Between a robot's torso and its removable chest cover, a part is needed that locates a 60 x 111 x 13 mm, 120 g terminal and gives the cover its hold. With y rearward from the waist axis and z from the floor, the torso's face is at y = -39, with holes for 2.6 mm tapping screws at x = ±37, z = 291 and x = ±33.5, z = 193, and with openings behind the cover's hooks, the catch's tongue and the terminal's connector; the terminal's back is at y = -42, its middle at z = 239.8, and the 16 x 6 spring connector that touches its back, and is bonded into the part, at z = 225. The cover's rim meets the part at y = -42.5, 145.5 high from z = 170 and 86 to 101 wide; its four 1.8 x 8 hooks at x = ±36, z = 208 and 275 enter 2.6 high, slide down and grip between y = -38.9 and -41.2, while a catch has a 5 x 1 tongue with a 0.8 barb at z = 300 and two 1.3 x 5 guides at x = ±11, z = 306. We build 1,000 robots a year.

Everything here is a position relative to something else, so one ABS moulding holds it all. It is a shallow tray, 3.5 mm deep, with the outline of the cover's rim, and four screws fix it to the torso.

Its 2 mm floor fits the hooks' grip. Four slots of 2.2 x 8.4 mm let the hooks in; after the slide, about 2.4 mm of each hook lies behind the floor. A slot of 5.4 x 2.2 mm takes the catch's tongue, whose barb snaps behind the floor, and two more take its guides.

Ribs 5 mm high stand round the terminal with about 0.3 mm of room a side, enough to drop it in by hand and still meet the connector. The floor ends 1 mm behind the terminal, which leaves space for foam strips that press it forward. All slots run straight through, so the mould opens without slides.

CAD program (CadQuery, mm):

```python
"""Cradle."""

import math
import cadquery as cq

WALL = 2.0  # large shells
DRAFT = 1.5
BOND = 0.1  # room for the adhesive round a bonded piece
MOULD_PLAY = 0.2
BOTH = (1, -1)
TORSO_FRONT = 39
CRADLE_DEPTH = 3.5
CHEST_ROW = (50.3, 42.8, 170, 315.5, 11, 22)  # half width at the top and at the bottom, bottom, top, upper and lower corner
CHEST_ARCH = 1.5  # the top edge rises so much to its middle
BEZEL_Z = 239.8
TERMINAL = (60, 111, 13)
CLEAR = {2.6: 2.9}
CRADLE_SCREWS = [(x * s, z) for x, z in ((37, 291), (33.5, 193)) for s in BOTH]
HOOK_X = 36
HOOK_Z = (208, 275)
HOOK_T = 1.8
HOOK_W = 8
HOOK_DROP = 2.5
CATCH_GUIDES = [(s * 11, 306) for s in BOTH]
CATCH_TONGUE = 1
CATCH_WIDE = 5
CATCH_BARB = 0.8
CATCH_HOOK_Z = 300.2
LINK_Z, LINK = 225, (16, 6)  # the terminal's connector


def tan(degrees):
    return math.tan(math.radians(degrees))


def front(depth):
    """A workplane in x and z, drawn out toward -y."""
    return cq.Workplane("XZ", origin=(0, -depth, 0))


def rounded(corners, depth, inset=0.0):
    """The outline inside corners (u, v, radius), moved in by inset."""
    spots = [cq.Vector(u, v, 0) for u, v, _ in corners]
    ends = []
    for k, (_, _, r) in enumerate(corners):
        back = (spots[k - 1] - spots[k]).normalized()
        on = (spots[(k + 1) % len(spots)] - spots[k]).normalized()
        half, middle = back.getAngle(on) / 2, (back + on).normalized()
        tip = spots[k] + middle * (inset / math.sin(half))
        r -= inset
        ends.append((tip + back * (r / math.tan(half)), tip + middle * (r / math.sin(half) - r), tip + on * (r / math.tan(half))))
    start = ends[-1][2]
    wire = front(depth).moveTo(start.x, start.y)
    for a, m, b in ends:
        wire = wire.lineTo(a.x, a.y).threePointArc((m.x, m.y), (b.x, b.y))
    return wire.close()


def rib(width, height, x, z, start, end):
    """Drawn from its free edge at start to its root at end."""
    wider = 2 * (start - end) * tan(0.6)
    return (
        front(start)
        .center(x, z)
        .rect(width, height)
        .workplane(offset=end - start)
        .rect(width + wider, height + wider)
        .loft(ruled=True)
    )


top_half, low_half, low, top, upper, lower = CHEST_ROW
outline = [
    (low_half, low, lower),
    (top_half, top - CHEST_ARCH, upper),
    (0, top, 600),
    (-top_half, top - CHEST_ARCH, upper),
    (-low_half, low, lower),
]
floor, rim = TORSO_FRONT + WALL, TORSO_FRONT + CRADLE_DEPTH
across, high = TERMINAL[0] / 2 + 1, TERMINAL[1] / 2 + 1

shell = cq.Solid.makeLoft(
    [rounded(outline, rim).val(), rounded(outline, TORSO_FRONT, CRADLE_DEPTH * tan(DRAFT)).val()], True
)
cradle = cq.Workplane(obj=shell).cut(rounded(outline, floor, WALL).extrude(rim - floor))

# round the terminal
fences = [(1.3, 46, s * across, BEZEL_Z) for s in BOTH] + [(12, 1.3, s * 17, BEZEL_Z + t * high) for s in BOTH for t in BOTH]
for fence in fences:
    cradle = cradle.union(rib(*fence, floor + 5, floor))

# the chest cover's four hooks come in HOOK_DROP high
hooks = [(s * HOOK_X, z + HOOK_DROP + 0.1) for s in BOTH for z in HOOK_Z]
play = 0.4
catch_high = CATCH_TONGUE + CATCH_BARB + play
catch_z = CATCH_HOOK_Z + CATCH_TONGUE + play / 4 - catch_high / 2

result = (
    cradle.copyWorkplane(front(TORSO_FRONT))
    .pushPoints(CATCH_GUIDES)
    .rect(1.3 + MOULD_PLAY, 5 + MOULD_PLAY)
    .cutBlind(WALL)
    .pushPoints(hooks)
    .rect(HOOK_T + play, HOOK_W + play)
    .cutBlind(WALL)
    .pushPoints([(0, catch_z)])
    .rect(CATCH_WIDE + play, catch_high)
    .cutBlind(WALL)
    .pushPoints([(0, LINK_Z)])
    .rect(LINK[0] + 2 * BOND, LINK[1] + 2 * BOND)
    .cutBlind(WALL)
    .pushPoints(CRADLE_SCREWS)
    .circle(CLEAR[2.6] / 2)
    .cutBlind(WALL)
)
```
